Small brushed motors in a robot vacuum turn at up to 12,500 rpm and give 6.5 mN m at most, and this part passes that on to an acetal wheel with 24 straight teeth of module 0.5, 20° pressure angle and 3.5 mm width. With the motor's face as zero, its 2 mm shaft, knurled to 2.04, ends at 13 mm, and the wheel's axis crosses at 9 mm, 8.5 mm to the side. The drive should resist being pushed backward when the motor is off, nobody can adjust the part's place on the shaft, and 180,000 are needed a year.

The wheel's pitch radius is 6 mm, so 8.5 mm between the axes leaves the worm a pitch diameter of 5 mm. One thread with a lead of 1.57 mm climbs at atan(1.57/(π × 5)) = 5.7°, shallow enough to resist the wheel, though at a greased friction of about 0.1 it only just locks, which must be tested. The groove is cut 0.06 mm wider than nominal, which gives the straight teeth some room.

The worm is 10 mm long and starts 3 mm from the motor's face, so its far end is flush with the shaft's. A flat ram then sets its place. It meets the wheel's teeth within 3.5 mm either side of the wheel's axis and covers 4 mm on the short side; the rest adds grip on the shaft.

Free-cutting brass turns quickly and runs well on acetal. Turning gives a true thread round the 2 mm bore, with nearly 0.9 mm of metal left under it.

The model, in CadQuery:

```python
"""Worm. z = 0 is its end toward the motor, 3 mm from the motor's face, and z points away from the motor."""

from math import pi, radians, tan
import cadquery as cq

MODULE = 0.5
PRESSURE = 20
WORM_PITCH_D = 5
WORM_L = 10
WORM_THINNING = 0.06
WORM_D, WORM_LEAD, WORM_DEPTH = WORM_PITCH_D + 2 * MODULE, pi * MODULE, 2.25 * MODULE
WORM_ROOT_W = WORM_LEAD / 2 - 2.5 * MODULE * tan(radians(PRESSURE)) + WORM_THINNING
MOTOR_SHAFT = 2
LEAD_IN = 0.3


root, outer = WORM_D / 2 - WORM_DEPTH, WORM_D / 2 + 0.1
mouth = WORM_ROOT_W / 2 + (outer - root) * tan(radians(PRESSURE))

# one helical edge per turn, from a turn below the worm to past its far end
turns = [
    cq.Wire.makeHelix(WORM_LEAD, WORM_LEAD, WORM_PITCH_D / 2, center=cq.Vector(0, 0, k * WORM_LEAD)).Edges()[0]
    for k in range(-1, int(WORM_L / WORM_LEAD) + 2)
]
groove = (
    cq.Workplane("XZ", origin=(0, 0, -WORM_LEAD))
    .polyline([(root, -WORM_ROOT_W / 2), (outer, -mouth), (outer, mouth), (root, WORM_ROOT_W / 2)])
    .close()
    .sweep(cq.Wire.assembleEdges(turns), isFrenet=True, transition="transformed")
)

# the blank, with the motor shaft's hole and the lead-in at its mouth
worm = (
    cq.Workplane("XZ")
    .polyline([
        (MOTOR_SHAFT / 2 + LEAD_IN, 0),
        (WORM_D / 2, 0),
        (WORM_D / 2, WORM_L),
        (MOTOR_SHAFT / 2, WORM_L),
        (MOTOR_SHAFT / 2, LEAD_IN),
    ])
    .close()
    .revolve(360, (0, 0, 0), (0, 1, 0))
    .cut(groove)
)

result = worm
```
